- Job: the base that a small wooden toy robot stands on. It joins the robot's two legs.
- Datum: x from the centre line, y rearward from the robot's face.
- Legs: 3 mm thick, centred on x = ±27.5, from y = 30 to 53.5. Each ends in a springy tab 9.1 long and 3 thick at y = 45.8, and has an edge slit for a 2 mm screw at y = 37.7.
- Pads: four, 10 mm across, stuck underneath at (±27, -7) and (±20, 63).
- Load: the robot weighs 166 g, its centre of mass at y = 43. A child may press down with 1.5 N at y = -50.
- Use: indoors, assembled by children with a screwdriver.
- Quantity: 20,000 a year.

The press at y = -50 tries to tip the robot over the front pads. With them at y = -7, it takes 0.166 × 9.81 × 50/43 = 1.9 N, so the plate has to reach well ahead of the legs.

I cut it from 3 mm plywood by laser, which gives a free outline without tooling. The toes are arcs of 21.2 mm radius that reach y = -17, the heels arcs of 18.3 mm that reach y = 70.3, and every pad lies wholly inside them. The plate is 94.4 mm wide. It is drawn as a pair of shoes, but stays one piece so that it ties the legs together; the heels part only behind y = 49.

Each leg's tab enters a 3 × 9 mm slot, slightly shorter than the tab, so it grips while the child turns the robot over. A 2.2 mm hole beside it lets the screw pass freely and pull the leg down.

CAD program (build123d, mm):

```python
"""Foot."""

import math
from build123d import *

T = 3
CLEAR_D = 2.2
WIDTH = 58
SIDE_X = WIDTH / 2 - T  # inner face of the legs
SLOT_X = SIDE_X + T / 2
LEG_TAB, LEG_TAB_Y, FOOT_SCREW_Y = 9, 45.8, 37.7
TOE, TOE_R = (26, 4.2), 21.2
HEEL, HEEL_R = (19.8, 52), 18.3
INSTEP_R, CROTCH_R = 110, 5
FOOT_SLOT_W, FOOT_SLOT_Y, FOOT_SLOT_R = 8.4, (12.8, 41), 3.5
HEEL_GAP_Y = 49  # the heels part here


def polar(radius, angle, about=(0, 0)):
    return about[0] + radius * math.cos(math.radians(angle)), about[1] + radius * math.sin(math.radians(angle))


def bearing(start, end):
    return math.degrees(math.atan2(end[1] - start[1], end[0] - start[0]))


def corner(a, b, opposite):
    """The angle between sides a and b of a triangle."""
    return math.degrees(math.acos((a * a + b * b - opposite * opposite) / (2 * a * b)))


def slots(size, *places):
    with Locations(*places):
        Rectangle(*size, mode=Mode.SUBTRACT)


def holes(diameter, *places):
    with Locations(*places):
        Circle(diameter / 2, mode=Mode.SUBTRACT)


crotch = (0, TOE[1] - math.sqrt((TOE_R + CROTCH_R) ** 2 - TOE[0] ** 2))
instep = polar(TOE_R + INSTEP_R, bearing(TOE, HEEL) - corner(TOE_R + INSTEP_R, math.dist(TOE, HEEL), HEEL_R + INSTEP_R), TOE)
toe_in, toe_out = polar(TOE_R, bearing(TOE, crotch), TOE), polar(TOE_R, bearing(TOE, instep), TOE)
heel_out, heel_in = polar(HEEL_R, bearing(HEEL, instep), HEEL), polar(HEEL_R, 180, HEEL)
with BuildPart() as foot:
    with BuildSketch():
        with BuildLine():
            ThreePointArc(polar(CROTCH_R, 180 - bearing(crotch, TOE), crotch), polar(CROTCH_R, 90, crotch), toe_in)
            for side in (-1, 1):
                flip = lambda *points: [(side * x, y) for x, y in points]
                ThreePointArc(*flip(toe_in, polar(TOE_R, -90, TOE), toe_out))
                RadiusArc(*flip(toe_out, heel_out), side * INSTEP_R)
                ThreePointArc(*flip(heel_out, polar(HEEL_R, 90, HEEL), heel_in))
                Line(*flip(heel_in, (heel_in[0], HEEL_GAP_Y)))
            Line((-heel_in[0], HEEL_GAP_Y), (heel_in[0], HEEL_GAP_Y))
        make_face()
        with Locations((0, sum(FOOT_SLOT_Y) / 2)):
            RectangleRounded(FOOT_SLOT_W, FOOT_SLOT_Y[1] - FOOT_SLOT_Y[0], FOOT_SLOT_R, mode=Mode.SUBTRACT)
        slots((T, LEG_TAB), (-SLOT_X, LEG_TAB_Y), (SLOT_X, LEG_TAB_Y))
        holes(CLEAR_D, (-SLOT_X, FOOT_SCREW_Y), (SLOT_X, FOOT_SCREW_Y))
    extrude(amount=T, dir=(0, 0, 1))

result = foot.part
```
